This block carries a machine table along a ground rail on rolling balls. 200,000 are needed a year.

Datum: x from the rail's centre, z up from the carriage's underside, y from mid-length; mm.
- Rail: 20 wide, top at z 12.9.
- Balls: 4 mm. Loaded rows at x ±10, z 5.9 and 12.5 press outward at 45°, the upper ones upward, the lower ones downward. They return through the block at x ±17.53, z 3.88 and 14.52.
- Table: seats at z 25.4 and against x 31.5. M6 screws from above or M5 from below, at x ±26.5, y ±20.
- End caps: at y ±25.25, with 4.3 mm bosses, 1.2 long, at x ±18.5, z 9.2, round M2.5 screws reaching 5.2 in.
- Retainers: one above the rail, 18.2 wide, top z 15.4; two beside the rail's waist, under the lower rows, on 1.58 mm pins at x ±13.6, y 0. The pins stand on tabs 7.6 wide and 0.8 thick, which lie under the block at z 0.9 and reach x ±15.1.
- Load: 17.75 kN down, up or sideways, without play.

Lift decides the section: the lower rows push the legs apart with 8.9 kN each. An inverted U with 9.3 mm of roof at its thinnest holds this to about 390 MPa. Case-hardening steel 16MnCr5 gives hard tracks on a tough core. The block is forged, milled, broached, hardened and ground.

The raceways have 2.08 mm radius and ease off by 0.04 mm over the last 4.3 mm, so balls take up load gradually. The lower ones have a shoulder at x 9.7 that reaches under the balls, where lift presses. Return bores are 4.5 mm, with 0.3 mm lead-ins.

The flange is 10 mm thick for the M6 threads. Their core is bored to 5.3 mm, not the usual 5, so that M5 screws pass from below. Pockets of 9.6 mm cut into the legs for M5 heads and leave 1.9 mm of steel beside the return bores. Recesses 0.6 mm deep leave three lands on top, so less is ground. The caps' bosses get 4.5 mm seats, and the retainers' pins 1.5 mm press holes.

CAD program (FreeCAD, mm):

```python
"""Body."""

from math import copysign, cos, radians, sin
import FreeCAD as App
import Part
from FreeCAD import Vector

RAIL_GAP = 4.6
BALL_D, RACE_D, BORE_D = 4, 4.16, 4.5
PRELOAD = 0.006  # each body is measured, and filled with the ball gauge that is nearest to this tight on the rail: 5 to 7% of the rating
ROW_X, ROW_DZ, MID_Z, CONTACT_ANGLE = 10, 3.3, 9.2, 45
TURN_R, TURN_SLOPE = 3.9, 15
TURN_X = ROW_X + TURN_R * cos(radians(TURN_SLOPE))
LOOPS = [(side, level) for side in (1, -1) for level in (1, -1)]
BODY_W, BODY_L, BODY_TOP, FLANGE_T = 63, 50.5, 30 - RAIL_GAP, 10
FLANGE_Z = BODY_TOP - FLANGE_T
LEG_X, KNEE_Z, FOOT_X, FOOT_Z, ROOT_R = 23.2, 5.5, 22, 0.5, 1
MID_LAND_X, OUTER_LAND_X, RECESS = 5.2, 21.4, 0.6
SIDE_CHAMFER, CORNER_CHAMFER, END_CHAMFER, FACET = 0.8, 0.7, 0.4, 1
CHANNEL_X, ROOF_X, ROOF_Z, ROOF_R = 10.4, 9.4, 15.5, 0.5
LIP_X, LIP_Z = 9.7, 3.2  # the lower raceways' shoulders reach under the balls
MOUNT_D, MOUNT_X, MOUNT_Y, MOUNT_SINK_D = 6, 53, 40, 6.6
SCREW_X = 18.5
SCREW_D = 2.5
SPIGOT_D = 4.5
SPIGOT_SEAT = 1.5
THREAD_DEPTH = 7
LEAD_IN = 0.3  # at the mouths of raceways and return bores
RELIEF, RELIEF_L = 0.04, 4.3  # crowning: the balls take up their load over this length
HEAD_ROOM_D, HEAD_ROOM_R = 9.6, 0.5  # for M5 cap screws that are put in from below
TAB_W = 8
TAB_X = 15.6
TAB_Z = 0.9
PIN_D, PIN_X, PIN_Z = 1.5, 13.6, 2.5  # round-ended hole for the lower retainer's pin, 2.7 under the raceway
SET_OFF = (RACE_D - BALL_D + PRELOAD) / 2
RACES = [(side * (ROW_X - SET_OFF * cos(radians(CONTACT_ANGLE))), MID_Z + level * (ROW_DZ - SET_OFF * sin(radians(CONTACT_ANGLE))))
         for side, level in LOOPS]
BORES = [(side * (2 * TURN_X - ROW_X), MID_Z + level * (ROW_DZ + 2 * TURN_R * sin(radians(TURN_SLOPE)))) for side, level in LOOPS]
SCREWS = [(SCREW_X, MID_Z), (-SCREW_X, MID_Z)]


def into_end(tool, x, z, turn=1):
    """An upright tool, laid into the front (1) or back (-1) end face, with its seam towards the channel."""
    side = copysign(1, x)
    rotation = App.Rotation(Vector(-side, 0, 0), Vector(0, 0, turn * side), Vector(0, turn, 0), "ZXY")
    placed = tool.copy()
    placed.Placement = App.Placement(Vector(x, -turn * BODY_L / 2, z), rotation)
    return placed


def top_edges(solid):
    """The edges around the top face."""
    return [edge for edge in solid.Edges if edge.BoundBox.ZMin > BODY_TOP - 0.01]


def channel_solid(race_d=RACE_D):
    """The rail's way through the body, with the four raceways."""
    lower, upper = MID_Z - ROW_DZ, MID_Z + ROW_DZ
    right = [(CHANNEL_X, 0), (CHANNEL_X, LIP_Z - CHANNEL_X + LIP_X), (LIP_X, LIP_Z), (LIP_X, lower), (CHANNEL_X, lower), (CHANNEL_X, upper)]
    left = [(-x, z) for x, z in reversed(right)]
    roof = Part.makeBox(2 * ROOF_X, BODY_L, ROOF_Z, Vector(-ROOF_X, -BODY_L / 2, 0))
    roof = roof.makeFillet(ROOF_R, [edge for edge in roof.Edges if edge.BoundBox.YLength > BODY_L / 2])
    outline = Part.makePolygon([Vector(x, -BODY_L / 2, z) for x, z in [*right, *left, right[0]]])
    way = Part.Face(outline).extrude(Vector(0, BODY_L, 0))
    race = Part.makeCylinder(race_d / 2, BODY_L)
    return roof.multiFuse([way] + [into_end(race, x, z) for x, z in RACES])


half = BODY_W / 2
front = -BODY_L / 2
leg = [
    (0, BODY_TOP),
    (0, FOOT_Z),
    (FOOT_X, FOOT_Z),
    (LEG_X, KNEE_Z),
    (LEG_X, FLANGE_Z - ROOT_R),
]
flange = [
    (LEG_X + ROOT_R, FLANGE_Z),
    (half - SIDE_CHAMFER, FLANGE_Z),
    (half, FLANGE_Z + SIDE_CHAMFER),
    (half, BODY_TOP - SIDE_CHAMFER),
    (half - SIDE_CHAMFER, BODY_TOP),
    (OUTER_LAND_X, BODY_TOP),
    (OUTER_LAND_X, BODY_TOP - RECESS),
    (MID_LAND_X, BODY_TOP - RECESS),
    (MID_LAND_X, BODY_TOP),
    (0, BODY_TOP),
]
leg = [Vector(x, front, z) for x, z in leg]
flange = [Vector(x, front, z) for x, z in flange]
root_mid = Vector(LEG_X + ROOT_R - ROOT_R * cos(radians(45)), front, FLANGE_Z - ROOT_R + ROOT_R * sin(radians(45)))
root = Part.Arc(leg[-1], root_mid, flange[0]).toShape()
section = Part.Wire(Part.makePolygon(leg).Edges + [root] + Part.makePolygon(flange).Edges)
body = Part.Face(section).extrude(Vector(0, BODY_L, 0))
body = body.fuse(body.mirror(Vector(0, 0, 0), Vector(1, 0, 0))).removeSplitter()
body = body.cut(channel_solid())
# return bores
for x, z in BORES:
    body = body.cut(into_end(Part.makeCylinder(BORE_D / 2, BODY_L), x, z))

block = Part.makeBox(BODY_W, BODY_L, BODY_TOP, Vector(-half, front, 0))
corners = block.makeChamfer(CORNER_CHAMFER, [edge for edge in block.Edges if edge.BoundBox.ZLength > BODY_TOP / 2])
corners = corners.makeChamfer(FACET, [edge for edge in top_edges(corners) if min(edge.BoundBox.XLength, edge.BoundBox.YLength) > 0.1])
ends = block.makeChamfer(END_CHAMFER, top_edges(block))
body = body.common(corners).common(ends)

down = Vector(0, 0, -1)
for x in (MOUNT_X / 2, -MOUNT_X / 2):
    for y in (MOUNT_Y / 2, -MOUNT_Y / 2):
        top = Vector(x, y, BODY_TOP)
        body = body.cut(Part.makeCylinder(MOUNT_D / 2, FLANGE_T + ROOT_R, top, down))
        body = body.cut(Part.makeCone(MOUNT_SINK_D / 2, 0, MOUNT_SINK_D / 2, top, down))

for y in (MOUNT_Y / 2, -MOUNT_Y / 2):
    head_room = Part.makeCylinder(HEAD_ROOM_D / 2, FLANGE_Z, Vector(MOUNT_X / 2, y, 0))
    head_room = head_room.makeFillet(HEAD_ROOM_R, [edge for edge in head_room.Edges if edge.BoundBox.ZMin > FLANGE_Z - 0.01])
    body = body.cut(head_room)
    body = body.cut(head_room.mirror(Vector(0, 0, 0), Vector(1, 0, 0)))
body = body.removeSplitter()

relief = Part.makeCone(RACE_D / 2 + RELIEF, RACE_D / 2, RELIEF_L)
for turn in (1, -1):
    for x, z in SCREWS:
        body = body.cut(into_end(Part.makeCylinder(SCREW_D / 2, THREAD_DEPTH), x, z, turn))
        body = body.cut(into_end(Part.makeCylinder(SPIGOT_D / 2, SPIGOT_SEAT), x, z, turn))
    for places, d in ((RACES, RACE_D), (BORES, BORE_D)):
        lead_in = Part.makeCone(d / 2 + LEAD_IN, d / 2 - LEAD_IN, 2 * LEAD_IN)
        for x, z in places:
            body = body.cut(into_end(lead_in, x, z, turn))
    for x, z in RACES:
        body = body.cut(into_end(relief, x, z, turn))

tab_r = TAB_W / 2
tab_mid = TAB_X - tab_r
slot = Part.Wire([
    Part.LineSegment(Vector(-tab_mid, -tab_r, 0), Vector(tab_mid, -tab_r, 0)).toShape(),
    Part.Arc(Vector(tab_mid, -tab_r, 0), Vector(TAB_X, 0, 0), Vector(tab_mid, tab_r, 0)).toShape(),
    Part.LineSegment(Vector(tab_mid, tab_r, 0), Vector(-tab_mid, tab_r, 0)).toShape(),
    Part.Arc(Vector(-tab_mid, tab_r, 0), Vector(-TAB_X, 0, 0), Vector(-tab_mid, -tab_r, 0)).toShape(),
])
body = body.cut(Part.Face(slot).extrude(Vector(0, 0, TAB_Z)))

for x in (PIN_X, -PIN_X):
    body = body.cut(Part.makeCylinder(PIN_D / 2, PIN_Z - PIN_D / 2, Vector(x, 0, 0)))
    body = body.cut(Part.makeSphere(PIN_D / 2, Vector(x, 0, PIN_Z - PIN_D / 2)))

result = body
Part.show(result)
```
